Behind each upper corner of a refrigerator's door frame, 0.76 mm steel skin needs M5 threads for parts in front, which takes 4,000 pieces a year. Taking the upper screw beside the cabinet's edge as datum, the others lie 26 mm below it, and 49 and 77 mm inboard, 6 mm up; the right corner's hinge bracket uses the first three, and the mirrored left corner the last two for the lock's keeper and the others for the skin alone, and the bracket's 12 mm screws first pass 5.5 mm of steel. A 130 N pull on the locked door puts 106 N on the keeper, levered to about 130 N in each screw; the side wall stands 9.2 mm outboard of the datum, a plastic frame fills the corner more than 21 mm inboard and 15 mm below it, and foam then buries everything for good.

An M5 thread has a pitch of 0.8 mm, so the 0.76 mm skin would not hold one full turn. This plate is 6.35 mm thick and gives nearly eight. The 12 mm screw still reaches through all of it behind the 5.5 mm of bracket and skin.

The plate is an L, with one arm 20 mm high along the top and one 19 mm wide down the side. A full rectangle round the four holes would run into the plastic frame; the L stays 10 mm clear of it. Its outer edge is 8 mm from the datum hole, which leaves 1.2 mm to the side wall.

All four holes are tapped right through and the plate is flat, so the same piece turned over fits the other corner. It is laser cut from S235, drilled and tapped. Zinc plating protects the threads, which nobody can reach once the foam is in. M5 x 12 screws must fill every hole that the skin leaves open, three at the right corner and four at the left, while the foam is poured and sets, or it would rise into the open threads. They go in dry, as grease would spoil the thread locker on the hinge's screws; the foam grips only their 4.9 mm tips, so they still turn out.

CAD program (build123d, mm):

```python
"""Tapping plate, drawn upside down: in the cabinet, z points down and y outboard.
The origin lies 16 mm inboard of the datum screw and 24 mm above it, halfway through the plate."""

from functools import cache
from build123d import *

TAPPED = 6.35
HINGE_Y = 355
HINGE_HOLES = [(371, 24), (371, 50), (322, 18), (294, 18)]  # y from the cabinet's middle, and depth below the hinge bracket's upper face
CUT = Mode.SUBTRACT


@cache
def make_tapping_plate():
    with BuildPart() as plate:
        with BuildSketch(Plane.YZ):
            Polygon((-72, 8), (24, 8), (24, 60), (5, 60), (5, 28), (-72, 28), align=None)
            fillet(vertices(), 2)
            with Locations(*[(y - HINGE_Y, up) for y, up in HINGE_HOLES]):
                Circle(2.5, mode=CUT)
        extrude(amount=TAPPED / 2, both=True)
    return plate.part


result = make_tapping_plate()
```
